A 7-inch quadcopter needs a propeller that turns anticlockwise seen from above, pitch about 4 inches. Two fly on each aircraft, so 4,000 a year plus many spares, at no more than 2 euros each.

It sits on a motor's flat seat, 13 mm across with ten radial grooves 0.3 mm deep. The shaft is 4.95 mm thick, then M5 from 4.7 mm above the seat, and ends 13.3 mm above it. A lock nut with an 11.5 mm flange, 5.5 mm high, clamps the hub. The motor's rim, 33 mm across, lies about 2 mm below the seat. The next propeller's axis is 199 mm away.

It gives 25 N at 21,500 rpm and takes up to 0.3 N m. Customers will hit grass and twigs, so it should bend before it shatters. Our moulder fills 1 mm walls and no less.

Two euros and rough handling point to polycarbonate, moulded in one piece.

I choose three blades, 177 mm across, with the chord widest at about 19 mm. At 21,500 rpm each blade pulls with some 415 N. The blended root has 32 mm², so the mean stress is 13 MPa; a 1.2 mm fillet keeps the peak in the blend to an estimated 34 MPa. The blade's centres rise about 2.6 mm on a straight line towards the tip, so the outward pull counters much of the bending from thrust.

The trailing edge is a round 1.2 mm, measured upright. A sharper one would take less power. But the blade slopes by up to 30 degrees there, so square to its faces an edge of 1 mm upright would be only about 0.9 mm thick, and the moulder fills no less than 1 mm. The 1.2 mm leaves at least 1 mm square to the faces.

The hub is 7.5 mm high, which lets the nut end just below the shaft's tip. It is 14 mm across with 0.6 degrees of draft. Three curved pockets from below, 5 mm deep, bring its thick wall down to about 1.5 mm, against sink marks. The 5 mm bore stays as moulded, because the gate lies in a countersink at the top.

The part in CadQuery (millimetres):

```python
"""Propeller CCW."""

import math
import cadquery as cq

PROP_HUB_D, PROP_HUB_H, PROP_BORE, PROP_DRAFT, BLADES = 14, 7.5, 5, 0.6, 3
POCKET_R, POCKET_W, POCKET_DEPTH, POCKET_ARC = 4.7, 1.6, 5, 50  # cored from below, between the roots
GATE_T, BORE_LEAD_IN = 1.2, 0.4  # the gate lies in a countersink, so that the bore stays as moulded
ROOT_R, CAMBER = 1.2, 0.035  # at 21,500 rpm a blade pulls 415 N on a blended root of 32 mm2: 13 MPa, and 34 MPa in the blend
# Each station ends with the diameter of its round edges, measured upright: 1.2 leaves 1 mm square to the sloping faces
BLADE = [(3.5, 4.4, 4.2, -4.4, 3, 4, 2.6), (9, 5.3, 5.4, -5.3, 1.9, 3.9, 2), (15, 7.2, 6.9, -7.1, 0.6, 3, 1.2), (22, 8.6, 7.6, -8.4, 0, 2.2, 1.2),
         (31, 9, 7.8, -8.7, 0.2, 1.7, 1.2), (41, 8.8, 7.7, -8.6, 1.2, 1.5, 1.2), (51, 8.2, 7.4, -8, 2.3, 1.4, 1.2), (61, 7.3, 7.1, -7.1, 3.4, 1.3, 1.2),
         (70, 6.1, 6.9, -6, 4.3, 1.3, 1.2), (78, 4.7, 6.8, -4.8, 5, 1.2, 1.2), (85, 3.1, 6.7, -3.7, 5.5, 1.2, 1.2), (88.6, 1, 6.6, -3.1, 5.9, 1.2, 1.2)]
AEROFOIL = [(0, 0), (0.005, 0.05), (0.02, 0.15), (0.06, 0.4), (0.15, 0.8), (0.3, 1), (0.55, 0.75), (0.8, 0.3), (0.93, 0.08), (0.98, 0.02), (0.995, 0), (1, 0)]


def camber_line(station):
    """Points (across, high, thickness) of a blade's section, from the leading edge. Both edges are rounded."""
    _, y0, z0, y1, z1, thick, edge = station
    chord, points = math.hypot(y1 - y0, z1 - z0), []
    for t, share in AEROFOIL:
        inset = min(t * chord, (1 - t) * chord, edge / 2)
        points.append((y0 + (y1 - y0) * t, z0 + (z1 - z0) * t + 4 * CAMBER * chord * t * (1 - t), 2 * math.sqrt(inset * (edge - inset)) + (thick - edge) * share))
    return points


def aerofoil(station):
    """One closed curve, over the blade's back and home under its face."""
    back, face = ([cq.Vector(station[0], y, z + way * t / 2) for y, z, t in camber_line(station)] for way in (1, -1))
    turns = [math.acos(1 - 2 * t) for t, *_ in AEROFOIL]
    curve = cq.Edge.makeSpline(back + face[-2:0:-1], periodic=True, parameters=turns + [2 * math.pi - a for a in turns[-2::-1]])
    return cq.Wire.assembleEdges([curve])


def polar(radius, angle):
    """The point (x, y) at a radius and an angle in degrees."""
    return radius * math.cos(math.radians(angle)), radius * math.sin(math.radians(angle))


bore, lean = PROP_BORE / 2, math.tan(math.radians(PROP_DRAFT)) * PROP_HUB_H
blade = cq.Workplane(obj=cq.Solid.makeLoft([aerofoil(station) for station in BLADE]))

hub = cq.Solid.makeCone(PROP_HUB_D / 2, PROP_HUB_D / 2 - lean, PROP_HUB_H)
prop = cq.Workplane(obj=hub).rotate((0, 0, 0), (0, 0, 1), 180)
for i in range(BLADES):
    prop = prop.union(blade.rotate((0, 0, 0), (0, 0, 1), i * 360 / BLADES))

# The blade roots are the only edges wholly between the hub's two ends
roots = cq.selectors.BoxSelector((-PROP_HUB_D, -PROP_HUB_D, 0.1), (PROP_HUB_D, PROP_HUB_D, PROP_HUB_H - 0.1), boundingbox=True)
prop = prop.edges(roots).fillet(ROOT_R)

bore_tool = (
    cq.Workplane("XZ")
    .polyline([(0, 0), (bore + BORE_LEAD_IN, 0), (bore, BORE_LEAD_IN), (bore, PROP_HUB_H - GATE_T), (bore + GATE_T, PROP_HUB_H), (0, PROP_HUB_H)])
    .close()
    .revolve(360, (0, 0, 0), (0, 1, 0))
)
prop = prop.cut(bore_tool)

inner, outer, half = POCKET_R - POCKET_W / 2, POCKET_R + POCKET_W / 2, POCKET_ARC / 2
pocket = (
    cq.Workplane("XY")
    .moveTo(*polar(outer, -half))
    .threePointArc((outer, 0), polar(outer, half))
    .tangentArcPoint(polar(inner, half), relative=False)
    .threePointArc((inner, 0), polar(inner, -half))
    .tangentArcPoint(polar(outer, -half), relative=False)
    .close()
    .extrude(POCKET_DEPTH, taper=1)
)
for i in range(BLADES):
    prop = prop.cut(pocket.rotate((0, 0, 0), (0, 0, 1), (i + 0.5) * 360 / BLADES))

result = prop
```
